- 120 a year, for a tracked carrier that drives over rubble.
- Holds down two batteries of 14 kg that stand side by side, each 306 mm long and 168 wide, 5.5 mm apart.
- Steel bars 40 mm high, welded to the floor, stand 0.75 mm from each battery's long sides and keep its foot in place.
- Datum: midway between them, level with two steel flanges beyond their ends. The flanges run from x = ±154 to ±190 and have M6 threads at x = ±176.75.
- The battery tops lie 8 mm below the flanges, and a 12 mm foam pad goes in between.
- Handles and terminals stand up more than 75 mm to each side of the centreline.
- Two cable rings with M6 studs, 6 mm long, stand on top at x = ±60.
- Bumps: 2 g upward on both batteries, 550 N.

A single bar along the joint between the batteries holds both and stays well clear of handles and terminals. It is laser-cut from 6 mm S235, 381.5 x 50 mm, and zinc-plated. Of its width, about 22 mm bears on each battery through the foam, which is squeezed by 4 mm and takes up differences in case height. This holds down the inner edges alone: on a bump the outer ones can tip up, until the cases' feet press on the bars on the floor and their tops on each other. Each case is 211 mm high and can lean by 5.5 / 2 + 0.75 = 3.5 mm, which lifts its outer edge 168 x 3.5 / 211 = 2.8 mm above the inner one.

Bending sets the thickness. 550 N spread over the foam's 286 mm, between screws 353.5 mm apart, gives 550 x (353.5 / 4 - 286 / 8) = 28.9 N m, and 96 MPa in a 50 x 6 section. At 3 mm it would be 386 MPa, above the steel's 235. The 6 mm also gives the cable rings' studs their full thread, so the two holes at ±60 are tapped M6 and need no nuts underneath, where the foam lies. The end holes are 6.6 mm, for M6 screws.

CAD program (CadQuery, mm):

```python
"""Battery clamp."""

import cadquery as cq

BATTERY_L = 306
BATTERY_PLAY = 0.75  # all round: each battery has a pocket of its own, which takes a moulded case 1.5 over size
BULKHEAD_X = BATTERY_L / 2 + BATTERY_PLAY
CLAMP_W = 50
CLAMP_T = 6
CLAMP_BOLT_X = BULKHEAD_X + 23
GUIDE_X = 60
CLEAR = {3: 3.4, 5: 5.5, 6: 6.6, 8: 9, 10: 11, 12: 13.5, 14: 15.5}  # clearance holes

GUIDE_SCREWS = [(-GUIDE_X, 0), (GUIDE_X, 0)]


def make_battery_clamp():
    """z = 0 is the middle of its thickness, 3 mm above the flanges."""
    return (
        cq.Workplane("XY")
        .box(2 * CLAMP_BOLT_X + 28, CLAMP_W, CLAMP_T)
        .edges("|Z")
        .fillet(5)
        .faces(">Z")
        .workplane(origin=(0, 0, 0))
        .pushPoints([(-CLAMP_BOLT_X, 0), (CLAMP_BOLT_X, 0)])
        .hole(CLEAR[6])
        .faces(">Z")
        .workplane(origin=(0, 0, 0))
        .pushPoints(GUIDE_SCREWS)
        .hole(6)
    )


result = make_battery_clamp()
```
